This is the plate that a robot's tool bolts to. Behind it is the last reducer: output Ø54, twelve M3 threads on a 40 mm circle at 15°, 45° and so on. The reducer's standing case begins 5 mm behind the output face. Its hollow input shaft, Ø24, turns inside the output, 30 times as fast, and stands 1 mm in front of that face.

In front it must offer ISO 9409-1-40-4-M6: Ø50 h8 pilot, Ø25 H7 recess, four M6 on 40 mm at 45°, and a Ø6 H7 dowel hole on the same circle at 0°.

A tube, Ø18 outside, runs back from its middle through the reducer and forms the inner wall of a grease space. The joint to the output needs a seat for a 26 × 1.5 O-ring. A Ø5 gauge pin must find zero from the side, at 90°, 4 mm in front of the output face.

Drive peaks are 16 N m about the axis and 43 N m across it. Tools are changed often. 400 a year.

Repeated tool changes wear threads and pilots, so the flange is 42CrMo4, turned from bar, then drilled and tapped, and blackened.

It is Ø60 and stands 14 mm in front of the reducer's output. A 3 mm skirt centres it on the Ø54 output and stops 2 mm short of the standing case.

Tool and reducer share a 40 mm circle. Four of the twelve M3 places fall on the tool's M6 holes, and two crowd the dowel. The other six take the screws, sunk to leave 6.5 mm under their heads. At about 3 kN each, friction holds 6 × 3000 × 0.12 × 0.02 = 43 N m against the 16 N m peak.

A Ø18.04 bore takes the tube over 7.5 mm of length for gluing. A Ø29 recess, 1.1 mm deep, squeezes the O-ring. Inside it a Ø25.2 relief, 2 mm deep, leaves 0.6 mm round the input shaft and 1 mm in front of it. The gauge hole is reamed 5.5 mm deep in the rim.

CAD program (FreeCAD, mm):

```python
"""Tool flange."""

import math
import FreeCAD as App
import Part
from FreeCAD import Vector

CLEAR = {3: 3.4, 4: 4.5, 5: 5.5, 6: 6.6, 8: 9, 10: 11, 12: 13.5}
HEAD = {3: 5.5, 4: 7, 5: 8.5, 6: 10, 8: 13, 10: 16, 12: 18}  # ISO 4762
PLAY = 0.04  # widens the bore for the tube
J6_OUTPUT, J6_OUT_PCD = 54, 40
GROOVE = {1.5: (2, 1.1), 2: (2.7, 1.5), 3: (4, 2.3)}  # width and depth of the seat of an O-ring, by its cord, which is squeezed by a quarter
RECESS = 3  # depth of the pilots on the reducers' outputs
STEM_SEAL = (18, 30, 7)
FLANGE_RING = (26, 1.5)
ZERO_PIN, ZERO_DEPTH = 5, 6
ZERO_MARK = Vector(0, 30.5, 4)
UP, OUT = Vector(0, 0, 1), Vector(0, 1, 0)


def ring(z, pcd, angles):
    """Points on a bolt circle."""
    return [Vector(pcd / 2 * math.cos(math.radians(a)), pcd / 2 * math.sin(math.radians(a)), z) for a in angles]


def turned(points):
    """A round piece through (radius, z), revolved about Z."""
    points = [Vector(r, 0, z) for r, z in points]
    return Part.Face(Part.makePolygon(points + points[:1])).revolve(Vector(0, 0, 0), UP, 360)


LEAD_IN, POINT = 0.5, 140  # chamfer of a fit; angle of a drill's point
REAM_STOCK = 0.2
REAM_ROOM = 0.5  # between a reamer and the drill's cone


def rod(at, way, d, depth):
    """A cylinder that goes down from a point, against way."""
    return Part.makeCylinder(d / 2, depth, at, way * -1)


def drilled(at, way, d, depth):
    tip = d / 2 / math.tan(math.radians(POINT / 2))
    return rod(at, way, d, depth).fuse(Part.makeCone(d / 2, 0, tip, at - way * depth, way * -1))


def reamed(at, way, d, depth):
    return rod(at, way, d, depth).fuse(drilled(at, way, d - REAM_STOCK, depth + REAM_ROOM))


C = LEAD_IN
FLANGE_R, FLANGE_T, FLANGE_GRIP, TOOL_PCD, TOOL_PILOT, DOWEL = 30, 14, 6.5, 40, 25, 6
STEP_R, STEP_Z, TOOL_FLOOR, SLEEVE_SEAT = (50 - 0.02) / 2, FLANGE_T - 6, FLANGE_T - 4.5, (STEM_SEAL[0] + PLAY) / 2
RING_R, RING_DEPTH = FLANGE_RING[0] / 2 + FLANGE_RING[1], GROOVE[FLANGE_RING[1]][1]
FLANGE = [(J6_OUTPUT / 2 + C, -RECESS), (FLANGE_R, -RECESS), (FLANGE_R, STEP_Z - C), (FLANGE_R - C, STEP_Z), (STEP_R, STEP_Z), (STEP_R, FLANGE_T - C), (STEP_R - C, FLANGE_T),
          (TOOL_PILOT / 2 + C, FLANGE_T), (TOOL_PILOT / 2, FLANGE_T - C), (TOOL_PILOT / 2, TOOL_FLOOR), (SLEEVE_SEAT, TOOL_FLOOR), (SLEEVE_SEAT, 2 + C), (SLEEVE_SEAT + C, 2), (12.6, 2),
          (12.6, RING_DEPTH), (RING_R, RING_DEPTH), (RING_R, 0), (J6_OUTPUT / 2, 0), (J6_OUTPUT / 2, C - RECESS)]
FLANGE_ANGLES = (75, 105, 165, 195, 255, 285)  # those threads of the J6 unit that lie clear of the tool's holes

cuts = [rod(p, UP, HEAD[3] + 0.5, FLANGE_T - FLANGE_GRIP) for p in ring(FLANGE_T, J6_OUT_PCD, FLANGE_ANGLES)]
cuts += [rod(p, UP, CLEAR[3], FLANGE_GRIP + 0.5) for p in ring(FLANGE_GRIP, J6_OUT_PCD, FLANGE_ANGLES)]
cuts += [rod(p, UP, 6, FLANGE_T + 2.5) for p in ring(FLANGE_T, TOOL_PCD, (45, 135, 225, 315))]  # M6
cuts.append(reamed(Vector(TOOL_PCD / 2, 0, FLANGE_T), UP, DOWEL, DOWEL))
cuts.append(reamed(ZERO_MARK, OUT, ZERO_PIN, ZERO_DEPTH))

piece = turned(FLANGE)
for cut in cuts:
    piece = piece.cut(cut)

result = piece.removeSplitter()
Part.show(result)
```
